Behind the last row of drives in a server stands a removable tray with two fans. A part on each side of the chassis must close the top between drives and tray, and give the tray's thumb screws something to hold.

Datum: x = 0 at the middle of each half, y from the chassis front, z from its underside, in mm.

- Supports: level flanges with tops at z = 170 and 3.1 mm holes at x = ±86, y = 590.
- The last drive wall ends at y = 574.4. Drives lift out in front of it.
- The tray's front face stands at y = 620. Its M3 thumb screws are at z = 160: x = 81 and 0 on the right half, x = 81 and -15 on the left.
- The rack's cover passes at z = 173.
- Load: a 30 N push when a fan is plugged in, shared with the tray's rear support.
- 4,000 a year.

One bend gives both functions: a top plate that closes the gap and a flange at its rear edge for the screws. I use 1 mm galvanised steel, laser-cut and bent.

The plate lies on the flanges from y = 575, just behind the drive wall, to y = 620, where the tray's face meets it. At z = 171 it is 2 mm below the rack's cover. It is 182 mm wide, 5 mm past the rivet holes. The flange hangs down to z = 152, which leaves 8 mm of sheet below the screws' centres.

One millimetre is too thin for a useful M3 thread, so 4.2 mm holes take pressed-in clinch nuts. The two halves use different screw positions. I cut all three holes in every strip and press nuts into the two that are needed, so a single blank serves both sides.

The model, in CadQuery:

```python
"""Cage strip."""

import cadquery as cq

HEIGHT = 170
T = 1
RIVET_HOLE = 3.1
STANDOFF_HOLE = 4.2
ROW_PITCH = 110
BAY_L = 106.4
LATCH_STRIP_T = 1.5
ROWS = [T + LATCH_STRIP_T + BAY_L / 2] + [190 + n * ROW_PITCH for n in range(4)]
STRIP_RIVET = 86
STRIP_Y = 590
STRIP_END = 620
THUMB_X, THUMB_Z = (81, 0, -15), 160

y, z = ROWS[-1] + ROW_PITCH / 2, THUMB_Z - 8
strip = (
    cq.Workplane("YZ")
    .polyline([
        (y, HEIGHT),
        (STRIP_END - T, HEIGHT),
        (STRIP_END - T, z),
        (STRIP_END, z),
        (STRIP_END, HEIGHT + T),
        (y, HEIGHT + T),
    ])
    .close()
    .extrude(STRIP_RIVET + 5, both=True)
)
strip = strip.edges(cq.selectors.NearestToPointSelector((0, STRIP_END - T, HEIGHT))).fillet(T)
strip = strip.edges("|X and >Y and >Z").fillet(2 * T)

rivet_holes = (
    cq.Workplane("XY", origin=(0, 0, HEIGHT))
    .pushPoints([(-STRIP_RIVET, STRIP_Y), (STRIP_RIVET, STRIP_Y)])
    .circle(RIVET_HOLE / 2)
    .extrude(T)
)
thumb_holes = (
    cq.Workplane("XZ", origin=(0, STRIP_END, 0))
    .pushPoints([(x, THUMB_Z) for x in THUMB_X])
    .circle(STANDOFF_HOLE / 2)
    .extrude(T)
)

result = strip.cut(rivet_holes).cut(thumb_holes)
```
